There's a sliver of open space at the very top of our robot's tower, and dust will fall into it. The tower's roof ends in a straight front edge. The black front face bulges out beyond that edge, so from above you can look down behind it. We need something to close the gap.

Measure from the middle of the roof's front edge, at its top surface. The face's outside is level with that edge at 106 mm either side and bulges in an arc to 12 mm in front of it at the middle. The face is ABS, 3 mm thick, and its top end is flat, 4 mm below the datum. The face comes off with its screws for service while the roof stays, so the new piece must go with the face. It shouldn't stand above the roof. No load beyond a duster. 150 a year, indoors.

The gap is a flat segment of a circle, so a flat piece closes it. I rout it from 3 mm white ABS sheet, which bonds well to plastic covers and needs no mould. A laser would melt the edges and give off hydrogen cyanide.

It lies on the top end of the face and is bonded there, so it leaves with the face. With a 0.08 mm bond line its top is about 0.9 mm below the roof's. The front edge follows the face's arc, so the two are flush. The straight rear edge stays 0.3 mm clear of the roof, which lets the face come away forward.

A full segment would run out to a feather edge at 106 mm. I cut it off square at 96 mm either side, where it is still about 1.9 mm deep, so that the ends don't chip. At the middle it is 11.7 mm deep.

The part in CadQuery (millimetres):

```python
"""Face cap. Closes the crown of the upper face where it stands out beyond the tower's roof.

The origin is on the floor between the robot's drive wheels, so the brief's datum is at (0, 275, 1900). +y points out of the face, and z up.
"""

import cadquery as cq

WALL = 3
BOND_LINE = 0.08
HEIGHT = 1900
TOWER_FRONT = 275
FACE_CROWN_HALF, FACE_CROWN = 106, 12
UPPER_FACE_TOP = HEIGHT - WALL - 1

half = FACE_CROWN_HALF - 10

crown = (
    cq.Workplane("XY", origin=(0, TOWER_FRONT, UPPER_FACE_TOP + BOND_LINE))
    .moveTo(FACE_CROWN_HALF, 0)
    .threePointArc((0, FACE_CROWN), (-FACE_CROWN_HALF, 0))
    .close()
    .extrude(WALL)
)
slab = cq.Workplane("XY", origin=(-half, TOWER_FRONT + 0.3, 0)).box(
    2 * half, 400 - (TOWER_FRONT + 0.3), HEIGHT, centered=False
)

result = crown.intersect(slab)
```
